Two 0.75 mm light fibres end at the rear of a drive tray and must be held facing two lamps; this part holds them and fits without tools or screws, 200,000 a year, in UL 94 V-0 material. It goes onto a steel tongue 5.8 wide and 0.8 thick, whose lower face is 1.2 above the tray's underside and which has a hole 2.6 wide from 4.15 to 5.2 mm ahead of its rear end. From the middle of that end, the fibres finish 4.75 and 6.45 to the right, 1.9 behind and 1.7 above the underside, and are pushed in from the front, along a steel ledge whose top is 0.8 above the underside and which ends 8.7 ahead; the tongue slopes down to this ledge from 6 ahead. The drive begins 7 ahead, a connector 13 to the right, the steel side hangs 3.8 above the underside until 1.5 ahead, and nothing may go below the underside, which slides in a guide.

A snap fit meets "no tools", and the hole in the tongue gives it something to hold. I mould the part in PC-ABS V0, 15.2 mm wide, 8.5 long and 3.6 high, under the steel side. Only the back wall, behind that side, rises to 4.6.

A slot takes the tongue. Below it, two slits free an arm 2.2 wide and about 1.05 thick, with a barb that springs up into the hole. The barb has to dip 0.4 mm on the way; with 5.2 mm of arm that is 1.5 x 1.05 x 0.4 / 5.2² = 2.3% strain, acceptable for a single fitting. A window behind the barb lets the tool form its square shoulder without a slide.

The fibres enter 0.9 mm holes through funnels 1.4 wide, so that they can be threaded blind. A fibre lying on the ledge has its lower edge 0.8 above the underside; a plain funnel's mouth begins at 1.0, and the fibre's end would butt on the 0.2 mm of wall between. So each funnel has a round-bottomed ramp for a floor, 1.4 wide at the mouth and narrowing with the funnel, which climbs from 0.6 above the underside to the hole's floor at 1.25, 2.4 mm further in. Sideways, a fibre may lie 0.3 mm off the middle of its hole and still enter. The underside is flush with the tray's, and the rear edges below and on the left are bevelled to lead into the guide.

The model, in FreeCAD:

```python
"""Retainer, placed as in the tray: Y points to the rear, Z up from the underside.

The origin lies 31 to the right of the middle of the tongue's rear end and 112.6 ahead of it.
"""

import math

import FreeCAD as App
import Part
from FreeCAD import Vector

DRAFT = 0.6
PLAY, SEAM = 0.3, 0.2
FORWARD = Vector(0, -1, 0)
REARWARD = Vector(0, 1, 0)
SHEET = 0.8
TONGUE_X0, TONGUE_X1, TONGUE_END = -33.9, -28.1, 112.6  # carries the retainer
TONGUE_RISE = 1.2
TONGUE_X = (TONGUE_X0 + TONGUE_X1) / 2
BARB_HOLE_Y0 = 107.4
BARB_HOLE_Y1 = 108.45
PIPE_HOLE = 0.9
PIPE_FUNNEL = 1.4
PIPE_PITCH = 1.7
PIPE_X = -26.25
PIPE_REAR_Z = 1.7
PIPE_Y1 = 114.5
RETAINER_X, RETAINER_Y, RETAINER_Z = (-35.1, -19.9), (106, PIPE_Y1), (0, 3.6)
BACK_WALL, BACK_WALL_X, BACK_WALL_H = 2, -33.5, 4.6


def drafted(x0, x1, y0, y1, z0, z1, wide):
    """A block or pocket with draft, at full size on the side that `wide` points to."""
    inset = (y1 - y0) * math.tan(math.radians(DRAFT))
    front, rear = (inset, 0) if wide.y > 0 else (0, inset)
    return Part.makeWedge(
        x0 + front, y0, z0 + front, z0 + rear, x0 + rear,
        x1 - front, y1, z1 - front, z1 - rear, x1 - rear)


def prism(points, direction):
    """The closed outline through `points`, extruded along `direction`."""
    return Part.Face(Part.makePolygon(points + points[:1])).extrude(direction)


SLOT_X, SLOT_Z0, SLOT_Z1 = (TONGUE_X0 - PLAY / 2, TONGUE_X1 + PLAY / 2), TONGUE_RISE - 0.1, SHEET + TONGUE_RISE + 0.1
ARM_W, ARM_SLIT, ARM_Y, ARM_ROOT_Y = 2.2, 1.1, 106.7, 113.4
BARB_H, BARB_LAND, BARB_Y = 0.5, 0.3, BARB_HOLE_Y1 - 0.1
FUNNEL_Y, LEAD_IN, LEAD_IN_H = 109.5, 1, 0.5
FUNNEL_ANGLE = 12
RAMP_Z, RAMP_LENGTH, RAMP_END = 0.6, 2.8, 0.7  # the ramp's narrow end lies within the fibre's hole
RETAINER_POCKETS = [
    (*SLOT_X, RETAINER_Y[0], TONGUE_END, SLOT_Z0, SLOT_Z1),
    (*SLOT_X, RETAINER_Y[0], ARM_Y, -1, SLOT_Z1),
    *[(x, x + ARM_SLIT, RETAINER_Y[0], ARM_ROOT_Y, -1, SLOT_Z1) for x in (TONGUE_X - ARM_W / 2 - ARM_SLIT, TONGUE_X + ARM_W / 2)],
    (PIPE_X - PIPE_FUNNEL / 2 - 0.1, PIPE_X + PIPE_PITCH + PIPE_FUNNEL / 2 + 0.1, RETAINER_Y[0], FUNNEL_Y, -1, PIPE_REAR_Z + PIPE_FUNNEL / 2 + 0.1)]
BARB_WINDOW = (TONGUE_X - (ARM_W + ARM_SLIT) / 2, TONGUE_X + (ARM_W + ARM_SLIT) / 2, BARB_Y, PIPE_Y1, SLOT_Z0 - 0.05, SLOT_Z1)

(x0, x1), (y0, y1), (z0, z1) = RETAINER_X, RETAINER_Y, RETAINER_Z
parting = y1 - LEAD_IN
end = prism(
    [Vector(x, y1, z) for x, z in (
        (x0, z0), (x1, z0), (x1, BACK_WALL_H), (BACK_WALL_X, BACK_WALL_H), (BACK_WALL_X, z1), (x0, z1))],
    FORWARD * LEAD_IN)
# its leading edges are bevelled, below and on the left
bevel_y = y1 - (LEAD_IN - 0.1)
left_bevel = prism(
    [Vector(x0, bevel_y, z0), Vector(x0 + LEAD_IN_H, y1, z0), Vector(x0, y1, z0)],
    Vector(0, 0, z1 - z0))
lower_bevel = prism(
    [Vector(x0, bevel_y, z0), Vector(x0, y1, z0), Vector(x0, y1, z0 + LEAD_IN_H)],
    Vector(x1 - x0, 0, 0))
end = end.cut(left_bevel).cut(lower_bevel)

retainer = (
    drafted(x0, x1, y0, parting, z0, z1, REARWARD)
    .fuse(drafted(BACK_WALL_X, x1, y1 - BACK_WALL, parting, z0, BACK_WALL_H, REARWARD))
    .fuse(end)
    .removeSplitter()
)
for pocket in RETAINER_POCKETS:
    retainer = retainer.cut(drafted(*pocket, FORWARD))

barb_w = ARM_W - 0.2
barb = prism(
    [Vector(TONGUE_X - barb_w / 2, y, z) for y, z in (
        (BARB_HOLE_Y0 - SEAM, SLOT_Z0 - 0.1), (BARB_Y, SLOT_Z0 - 0.1),
        (BARB_Y, SLOT_Z0 + BARB_H), (BARB_Y - BARB_LAND, SLOT_Z0 + BARB_H))],
    Vector(barb_w, 0, 0))
retainer = retainer.fuse(barb).cut(drafted(*BARB_WINDOW, REARWARD))

# a fibre on the ledge comes in lower than its funnel, and climbs a ramp to the hole
for i in (0, 1):
    mouth = Vector(PIPE_X + i * PIPE_PITCH, FUNNEL_Y, RAMP_Z + PIPE_FUNNEL / 2)
    foot = Vector(PIPE_X + i * PIPE_PITCH, FUNNEL_Y + RAMP_LENGTH, PIPE_REAR_Z)
    rings = [
        Part.Wire(Part.makeCircle(PIPE_FUNNEL / 2, mouth, REARWARD)),
        Part.Wire(Part.makeCircle(RAMP_END / 2, foot, REARWARD))]
    retainer = retainer.cut(Part.makeLoft(rings, True, True))

funnel_length = PIPE_FUNNEL / 2 / math.tan(math.radians(FUNNEL_ANGLE / 2))
for i in (0, 1):
    start = Vector(PIPE_X + i * PIPE_PITCH, FUNNEL_Y, PIPE_REAR_Z)
    hole = Part.makeCylinder(PIPE_HOLE / 2, y1 - FUNNEL_Y, start, REARWARD)
    funnel = Part.makeCone(PIPE_FUNNEL / 2, 0, funnel_length, start, REARWARD)
    retainer = retainer.cut(hole.fuse(funnel))

result = retainer.removeSplitter()
Part.show(result)
```
